- Slides four pieces of labware by hand under a fixed pipetting head.
- Datum: tray centre, underside.
- Ware with feet of 127.76 x 85.48 mm at x −202.5, −67.5, 67.5. At 202.5 a loose frame, 132.8 x 94, shifts 2.25 mm each way and stands on two 2 mm pins at ±50 from there.
- Below: rails at y ±33, M3 at x 0, ±75, ±175, ±250; index bar at y −11, M3 at x ±215, ±232.
- Fixed 8 mm stop pin at y −21 rises 4 mm past the underside. It ends the travel at ±203 on rubber buffers, 15 x 10 x 5 mm.
- Fixed sensors A (−64, 15), B (−72, −1), C (−88, 7) read M3 screw heads: AB, AC, BC, A at the four places, C at eleven 9 mm steps after the third.
- Load: 1,000 N down through walls at y ±40.
- Spills, ethanol. Length up to 700 mm. 200 yearly.

The heavy load lands at y ±40, only 7 mm outside the rails, so the plate hardly bends. Threads and grooves set its thickness instead. At 12 mm, nests 3 mm deep leave 9 mm. The flag screws' holes go 7.5 mm into that without breaking through, and the stop's groove, 5 mm deep, leaves 4 mm.

Milled from aluminium 6061-T6 and anodised, 624 x 104 mm. Nests of 128.4 x 86.2 mm give the ware about 0.3 mm each way. Their corners are relieved, because a cutter can't leave them square, and a 0.6 mm chamfer leads the ware in. Each place has a 30 mm wide opening to the rear for spills.

The last recess is 137.6 x 98.8 mm, room for the frame's shifts. That leaves only 2 mm of wall to the next nest, the thinnest wall of the tray. Slots of 70 x 18 mm at both ends take the fingers.

The part in FreeCAD (millimetres):

```python
"""Tray."""

import FreeCAD as App
import Part
from FreeCAD import Vector

PITCH = {3: 0.5, 4: 0.7, 5: 0.8, 6: 1, 8: 1.25}
NEST = (128.4, 86.2)
NEST_DEPTH = 3
NEST_LEAD = 0.6
NEST_RELIEF = 3.5
WELL, STATION, TRAY_TRAVEL = 9, 135, 203  # the travel ends 0.5 mm past the outer places, where a sprung ball in the index bar's notch still draws the tray back
STATIONS = [STATION * (k - 1.5) for k in range(4)]
COLUMNS = [STATIONS[2] + WELL * k for k in range(1, 12)]  # one column of tips steps across the plate at the third place
TRAY, TRAY_R, GRIP, GRIP_X = (624, 104, 12), 8, (70, 18), 290
SPOUT = 30
ADAPTER = (132.8, 94, 7)
ADAPTER_PIN = (2, 8)
ADAPTER_PIN_X = 50
QUADRANT = WELL / 4
TRAY_RAIL_Y = 33
BAR_L = 480
BAR_Y = -11
STOP_D = 8
STOP_Y = -21
STOP_DEPTH = 5
BUFFER_L, BUFFER_W = 15, STOP_D + 2  # polyurethane of 90 Shore A, set with contact adhesive into each end of the stop's groove
TRAY_SENSORS = [(-64, 15), (-72, -1), (-88, 7)]
CODES = [(0, 1), (0, 2), (1, 2), (0,)]
COLUMN_CODE = (2,)
FLAGS = [(x, TRAY_SENSORS[k]) for x, code in zip(STATIONS + COLUMNS, CODES + [COLUMN_CODE] * len(COLUMNS)) for k in code]


def both(x):
    return -x, x


TRAY_HOLES = (0, *both(75), *both(175), *both(250))
BOLTS = {  # size, length, grip and places on the underside; the thread begins after the grip
    "Tray rail screw": (3, 8, 3.5, [(x, y) for y in both(TRAY_RAIL_Y) for x in TRAY_HOLES]),
    "Bar screw": (3, 12, 8, [(x, BAR_Y) for x in (*both(BAR_L / 2 - 8), *both(BAR_L / 2 - 25))]),
    "Flag screw": (3, 5, 0, [(at + x, y) for at, (x, y) in FLAGS]),
}


def line(a, b):
    return Part.LineSegment(Vector(*a), Vector(*b)).toShape()


def arc(a, b, c):
    return Part.Arc(Vector(*a), Vector(*b), Vector(*c)).toShape()


def prism(edges, height):
    return Part.Face(Part.Wire(edges)).extrude(Vector(0, 0, height))


def rounded_box(length, width, height, radius):
    box = Part.makeBox(length, width, height, Vector(-length / 2, -width / 2, 0))
    return box.makeFillet(radius, [e for e in box.Edges if e.BoundBox.ZLength > height / 2])


def slot(length, width, height):
    x, r = (length - width) / 2, width / 2
    return prism([
        line((-x, -r, 0), (x, -r, 0)),
        arc((x, -r, 0), (x + r, 0, 0), (x, r, 0)),
        line((x, r, 0), (-x, r, 0)),
        arc((-x, r, 0), (-x - r, 0, 0), (-x, -r, 0)),
    ], height)


def drills(spots, z, d, depth):
    """Cylinders that stand on z."""
    return Part.makeCompound([Part.makeCylinder(d / 2, depth, Vector(x, y, z)) for x, y in spots])


def nest(relief):
    x, y = NEST[0] / 2, NEST[1] / 2
    mid, end = x - relief, x - 2 * relief
    return prism([
        line((x, -y, 0), (x, y, 0)),
        arc((x, y, 0), (mid, y + relief, 0), (end, y, 0)),
        line((end, y, 0), (-end, y, 0)),
        arc((-end, y, 0), (-mid, y + relief, 0), (-x, y, 0)),
        line((-x, y, 0), (-x, -y, 0)),
        arc((-x, -y, 0), (-mid, -y - relief, 0), (-end, -y, 0)),
        line((-end, -y, 0), (end, -y, 0)),
        arc((end, -y, 0), (mid, -y - relief, 0), (x, -y, 0)),
    ], NEST_DEPTH)


tray = rounded_box(*TRAY, TRAY_R)
grip = slot(*GRIP, TRAY[2]).rotated(Vector(0, 0, 0), Vector(0, 0, 1), 90)
for x in both(GRIP_X):
    tray = tray.cut(grip.translated(Vector(x, 0, 0)))

floor = TRAY[2] - NEST_DEPTH
pockets = [nest(NEST_RELIEF).translated(Vector(x, 0, floor)) for x in STATIONS[:3]]
adapter = rounded_box(*[size + 2 * QUADRANT + 0.3 for size in ADAPTER[:2]], NEST_DEPTH, NEST_RELIEF)
pockets.append(adapter.translated(Vector(STATIONS[3], 0, floor)))
for x, pocket in zip(STATIONS, pockets):
    spout = Part.makeBox(SPOUT, SPOUT, NEST_DEPTH, Vector(x - SPOUT / 2, TRAY[1] / 2 - SPOUT / 2, floor))
    tray = tray.cut(pocket.fuse(spout).removeSplitter())
tray = tray.removeSplitter()
tray = tray.makeChamfer(NEST_LEAD, [e for e in tray.Edges if e.CenterOfMass.z > TRAY[2] - 0.001])

# buffers in the groove's ends stop the tray
groove = slot(2 * (TRAY_TRAVEL + BUFFER_L) + STOP_D, BUFFER_W, STOP_DEPTH)
tray = tray.cut(groove.translated(Vector(0, STOP_Y, 0)))

for m, length, grip_length, spots in BOLTS.values():
    depth = length - grip_length + 2 * PITCH[m]
    tray = tray.cut(drills(spots, 0, m, depth))
    tray = tray.cut(drills(spots, 0, m - PITCH[m], depth + 3 * PITCH[m]))

pin_d, pin_depth = ADAPTER_PIN
tray = tray.cut(drills([(STATIONS[3] + x, 0) for x in both(ADAPTER_PIN_X)], TRAY[2] - pin_depth, pin_d, pin_depth))

result = tray
Part.show(result)
```
